The removable locker body of a delivery vehicle has a welded base that rests on a flat deck. This cross member closes the base at the front and finds the vehicle's locating pin when a crane lowers the body.

From the deck's surface and the vehicle's centre line:
- The side rails are 40 mm square steel tube lying on the deck, with inner faces at y = ±735.
- Two lengthwise tubes, also 40 mm square, butt against the rear face at y = ±100.
- The pin stands at y = 0. It is 24 mm in diameter up to 26 mm above the deck, then tapers to 6 mm at 60 mm.
- A flat end wall is bonded to the front face.

Bolts elsewhere hold the body down; the pin only places it, within about half a millimetre. When the empty body is craned, each lengthwise tube hangs about 300 N on this member. Outdoor use, 50 a year.

Every tube that meets this member is 40 mm high, so the same 40 x 40 x 2 mm mild steel tube gives flush faces for the welds and the end wall. It is sawn square to 1,470 mm, the distance between the side rails.

One 25 mm hole goes through the lower and upper walls at mid-length. The lower wall meets the pin's straight part and leaves 0.5 mm all round. The upper wall lets the tapered tip through, which stands 20 mm above the tube.

The hole is also the weakest section. With 300 N at each lengthwise tube, the moment there is 300 x 635 = 190,000 N mm. The drilled section keeps about 1,730 mm³, so the stress is about 110 MPa against 235. No reinforcement is needed.

It is painted after the base has been welded.

CAD program (CadQuery, mm):

```python
"""Front tie. Its length, the brief's y, lies along z here, and its height along y; the origin is in its middle, 20 mm above the deck."""

import cadquery as cq

HALF = 775  # half width of the locker module
LOCATOR_D = 24
TUBE = (40, 40, 2)
SIDE = TUBE[0]
section = TUBE
length = 2 * (HALF - SIDE)
holes = [(0, LOCATOR_D + 1)]

w, h, wall = section
bore = (
    cq.Workplane("XY")
    .box(w - 2 * wall, h - 2 * wall, length)
    .edges("|Z")
    .fillet(0.5 * wall)
)
part = cq.Workplane("XY").box(w, h, length).edges("|Z").fillet(1.5 * wall).cut(bore)
for z, d in holes:
    part = part.cut(
        cq.Workplane("XZ").center(0, z).circle(d / 2).extrude(h, both=True)
    )

result = part
```
